An emergency stop button on a cart's flank needs a guard, so that a passing edge doesn't press it, yet a gloved hand can.

- Datum: the outer face of the steel skirt.
- The skirt is 3 mm thick and has a 22.5 mm hole. Behind it lies an M22 x 1.5 thread in a 7.9 mm girder wall.
- The button's threaded neck is 18 mm long below a 30 mm shoulder. Its 42 mm head begins 10 mm above the shoulder and ends at 24.
- The button is screwed in by hand. No further holes are wanted in skirt or girder.
- Other fittings on the flank stand out 55 mm.
- Rain, dust, knocks.
- 120 a year.

I make a shallow cup that the button itself clamps to the skirt, so it needs no screws of its own. Acetal takes knocks, can't rust and turns cleanly from rod; 120 a year don't pay for a mould.

The floor is 4 mm thick with a 22.5 mm hole. With the skirt's 3 mm that leaves 11 mm of the neck for the girder's 7.9 mm of thread. A thick floor would rob the button of its hold.

The rim is 140 mm outside and 126 inside, a 7 mm wall, and stands 28 mm high, level with the button's head, which lies between 14 and 28 mm from the skirt. A rim only 16 mm high would leave 12 mm of the head standing out past it: an edge that passes 16 to 28 mm off, or comes straight at the flank, would press the button. A rim level with the head all round would stop a flat gloved hand, some 110 mm wide, before the button is pressed. But what passes moves along the flank, so the rim need be high only fore and aft of the head. Between, it is milled back to 16 mm in a 120 mm wide gap across the middle, which is held upright as the button is tightened. The hand then lies in the gap, where 12 mm of the head stay free for it, and the two horns that are left, 72 mm tall, meet a passing edge first. An upright edge that comes straight at the button can still press it. Round the head 42 mm are open, for fingers to pull it out again. Outside corners are chamfered 1 mm on the lathe; the milled edges, with the horns' thin tips, are rounded by hand, and drawn square.

The model, in build123d:

```python
"""Button collar."""

from build123d import *

LEAD_IN = 0.6


def stepped(outer, inner=(), start=0, edge=LEAD_IN):
    """Half section of a round piece from (diameter, z where it ends) steps; the outside corners are chamfered."""
    def stairs(steps):
        return [p for (d, z1), z0 in zip(steps, [start] + [z for _, z in steps]) for p in (Vector(d / 2, z0), Vector(d / 2, z1))]
    loop, points = stairs(outer) + stairs(inner or [(0, outer[-1][1])])[::-1], []
    for a, b, c in zip(loop[-1:] + loop, loop, loop[1:] + loop[:1]):
        cut = min(edge, 0.45 * (b - a).length, 0.45 * (c - b).length)
        outside = cut and b.X > 0 and (b - a).cross(c - b).Z > 0
        points += [b + (a - b).normalized() * cut, b + (c - b).normalized() * cut] if outside else [b]
    with BuildSketch(Plane.XZ) as section:
        Polygon(*[(p.X, p.Y) for p in points], align=None)
    return section.sketch


with BuildPart() as collar:
    revolve(stepped([(140, 28)], [(22.5, 4), (126, 28)], edge=1), Axis.Z)
    with Locations((0, 0, 16)):  # the gap for a hand; y points up on the cart
        Box(120, 150, 20, align=(Align.CENTER, Align.CENTER, Align.MIN), mode=Mode.SUBTRACT)

result = collar.part
```
